A low hollow kerb of thin sheet surrounds a ride, and visitors step on it. It is built in six curved segments. This part ties the sheets of a segment together, at both ends and in the middle.

- Datum: the ride's centre, at slab level.
- The outer wall's inside face is at 3,498 mm radius.
- The inner wall's near face is at 3,202 mm radius.
- The underside of the top sheet is 178 mm above the slab.
- All three sheets are 2 mm mild steel and are welded to this part.
- A person stepping down hard puts about 2 kN on it.
- At the segment's ends it also closes the hollow.
- 216 a year, outdoors, painted.

Because the end pieces must close the hollow, the rib is a full plate and not a frame or a strut. The same plate then serves in the middle.

It fills the space between the sheets: 3,498 − 3,202 = 296 mm wide and 178 mm high. The walls are curved, but the rib is so thin that straight edges meet them without a gap that matters.

A thickness of 2 mm matches the sheets, so the welds heat both sides alike. A hard step puts 2,000 / (296 × 2) = 3.4 MPa into it if the whole shoe lies along it, and 2,000 / (70 × 2) = 14 MPa under a heel 70 mm wide. So thin a plate buckles before it yields, but even a loose strip of it, hinged at top and bottom, stands π² × 210,000 × 2² / (12 × 178²) = 22 MPa, so it holds.

The corners are rounded by 4 mm, which leaves room where two weld seams meet. S235 is the same steel as the sheets. At 216 a year, a plain laser-cut plate with no fold and no hole is the cheapest form.

The model, in OpenSCAD:

```openscad
// Kerb rib, drawn lying flat about its own middle: x runs outward from the ride's centre, y is up in the kerb, z is the thickness.
// In the kerb its middle stands 3,350 mm from the ride's centre and 89 mm above the slab.

$fn = 96;

KERB_R = 3500;
KERB_INNER_R = 3200;
KERB_H = 180;
KERB_T = 2;

KERB_WALL_H = KERB_H - KERB_T;

// A rectangular plate with rounded corners.
module flat(size, corner = 4) {
    linear_extrude(size[2])
        offset(r = corner)
            square([size[0] - 2 * corner, size[1] - 2 * corner], center = true);
}

module kerb_rib() {
    flat([KERB_R - KERB_INNER_R - 2 * KERB_T, KERB_WALL_H, KERB_T]);
}

kerb_rib();
```
